- Upright on the front wall of a robot's sheet-metal hull. It supports a handle strut, and a mast or an aerial on top.
- Datum: the hull's underside; the post's back lies on the wall.
- A 5 mm thick top plate, 60 x 40 mm, has its upper face at 173 mm.
- The strut, 40 wide and 60 high in section, comes down at 45 degrees on to the front face. Its axis meets that face at 98 mm. Rain gets into the strut and must get out.
- A cable passes from the hull into the post and up through the top plate. Its gland has an 18 mm hexagon nut on the wall's outer side, centred at 103 mm.
- Loads: 1,600 N up or down at the handle, 236 mm ahead of the front face; 100 N sideways, 878 mm above the top plate.
- Two per robot, 60 a year. Used outdoors.

The post must be stiff fore and aft and hollow for the cable, so it is a length of 60 x 40 x 2 tube in S235 with its long side pointing forward. The handle's load acts 266 mm ahead of the post's middle: 1,600 N x 266 mm = 426 N m, at most 106 MPa at the hole for the gland's nut. Post and strut are both 40 mm wide, so the strut's side walls land on the post's side walls and not on thin sheet between them.

It is sawn to 168 mm, which puts the top plate at its height.

A 24 mm hole in the back wall, at 103 mm, clears the gland nut, which is 20.8 mm across its corners. The post can therefore lie flat on the hull. An 8 mm hole in the front wall, at 62 mm, opens into the lowest part of the strut. Rain runs through it into the post and out at the open bottom.

CAD program (FreeCAD, mm):

```python
"""Corner post."""

import math
import FreeCAD as App
import Part
from FreeCAD import Vector

TRACK_T = 8
LUG_H = 14
ROLLER_D = 130
ROLLER_Z = LUG_H + TRACK_T + ROLLER_D / 2
AXLE_D = 24
TUBE_W, TUBE_H, TUBE_T = 60, 40, 2
RAIL_Z = ROLLER_Z + AXLE_D / 2  # underside of the lower rail
POST_H = 48
DECK_Z = RAIL_Z + 2 * TUBE_H + POST_H  # top of the underframe
FRONT_X = 930
FRONT_HANDLE = (1226, 561)
FRONT_SLOPE = 45
FRONT_STRUT_L = (FRONT_HANDLE[0] - FRONT_X - TUBE_W) / math.cos(math.radians(FRONT_SLOPE))
FRONT_SUMP_Z = (  # the lowest point inside the strut's foot
    FRONT_HANDLE[1] - FRONT_STRUT_L * math.sin(math.radians(FRONT_SLOPE))
    - (TUBE_W / 2 - TUBE_T) / math.cos(math.radians(FRONT_SLOPE)))
STRUT_DRAIN_D = 8  # rain that enters a front strut beside the handle runs out through its corner post
STRUT_DRAIN_Z = math.floor(FRONT_SUMP_Z + STRUT_DRAIN_D / 2)
CORNER_H = 168
GLAND_Z = 330
GLAND_ROOM = 24


def rounded_bar(w, h, radius, length):
    bar = Part.makeBox(w, h, length, Vector(-w / 2, -h / 2, 0))
    upright = [e for e in bar.Edges if abs(e.Vertexes[0].Z - e.Vertexes[1].Z) > length / 2]
    return bar.makeFillet(radius, upright)


def box_section(w, h, wall, length):
    outer = rounded_bar(w, h, 2 * wall, length)
    inner = rounded_bar(w - 2 * wall, h - 2 * wall, wall, length)
    return outer.cut(inner)


post = box_section(TUBE_W, TUBE_H, TUBE_T, CORNER_H)
gland = Part.makeCylinder(GLAND_ROOM / 2, 4 * TUBE_T,
                          Vector(-TUBE_W / 2 - 2 * TUBE_T, 0, GLAND_Z - DECK_Z), Vector(1, 0, 0))
drain = Part.makeCylinder(STRUT_DRAIN_D / 2, 4 * TUBE_T,
                          Vector(TUBE_W / 2 - 2 * TUBE_T, 0, STRUT_DRAIN_Z - DECK_Z), Vector(1, 0, 0))
post = post.cut(gland).cut(drain)

result = post
Part.show(result)
```
